- Axle of a lid hinge on an indoor delivery robot; the lid swings 80° many times a day.
- Datum: the free end face of the fixed aluminium block; distances run along the axis.
- The block is 36 mm wide with an 8 mm bore.
- Next to it turns the lid's leaf, 30 mm wide, in two plastic bushes of 8.03 mm bore. Their flanges add 1 mm on each side. The leaf needs about 0.6 mm of end float in all.
- Plastic walls stand 3 mm before the datum and 72 mm beyond it.
- The lid passes 7.5 mm above the axis.
- Once the hinge is unscrewed and lifted out from between the walls, the pin must come out without a press.
- Worst load: 400 N across the leaf's middle, when someone pulls the open lid against its stop.
- Damp from wet hands and spills. Two hinges a robot: 400 a year.

The leaf overhangs the block, so the pin works as a short cantilever. From the block's face to the leaf's middle is 0.3 + 1 + 15 = 16.3 mm. At 7.95 mm diameter, 400 × 16.3 / 49.3 = 132 MPa, a little over half the yield of 303 stainless. That steel also stands the damp and turns well.

The diameter leaves 0.05 mm in the block and 0.08 in the bushes, so the pin slides in by hand.

A head, 12 mm across and 2 thick, stops it at the block. It fits the 3 mm before the wall and stays 1.5 mm under the lid. At the other end a groove, 6 mm in diameter and 0.75 wide, takes an E-clip. It begins at 36 + 30 + 2 + 0.6 = 68.6 mm, which sets the float.

Behind the groove 1.5 mm of pin remains, with a 0.5 mm chamfer. The tip ends at 70.85 mm, about 1 mm short of the far wall.

The model, in FreeCAD:

```python
"""Hinge pin."""

import FreeCAD as App
import Part
from FreeCAD import Vector

BREAK = 0.5  # lead-in chamfers
END_FLOAT = 0.3
BUSH_FLANGE = 1
HINGE_W = 36
HINGE_PIN = 8
LEAF_W = 30
CRANK_T = 4
LINK_T = 3
LINK_PIN = 6


def ring(bore, d, z0, z1):
    outer = Part.makeCylinder(d / 2, z1 - z0, Vector(0, 0, z0))
    return outer.cut(Part.makeCylinder(bore / 2, z1 - z0, Vector(0, 0, z0)))


PIN_PLAY = 0.05
PIN_TIP = 1.5
PINS = {"hinge": (HINGE_PIN, HINGE_W + LEAF_W + 2 * BUSH_FLANGE + 2 * END_FLOAT, 6, 0.75, 12, 2),
        "link": (LINK_PIN, LINK_T + BUSH_FLANGE + CRANK_T + 2 * END_FLOAT, 5, 0.75, 10, 1.5)}


def headed_pin(kind):
    d, grip, _, slit, head, high = PINS[kind]
    d, end = d - PIN_PLAY, grip + slit + PIN_TIP
    flange = Part.makeCylinder(head / 2, high, Vector(0, 0, -high))
    shank = Part.makeCylinder(d / 2, end - BREAK)
    tip = Part.makeCone(d / 2, d / 2 - BREAK, BREAK, Vector(0, 0, end - BREAK))
    return flange.multiFuse([shank, tip]).removeSplitter()


kind = "hinge"

d, grip, groove, slit, _, _ = PINS[kind]
headed = headed_pin(kind).cut(ring(groove, d, grip, grip + slit))

result = headed.removeSplitter()
Part.show(result)
```
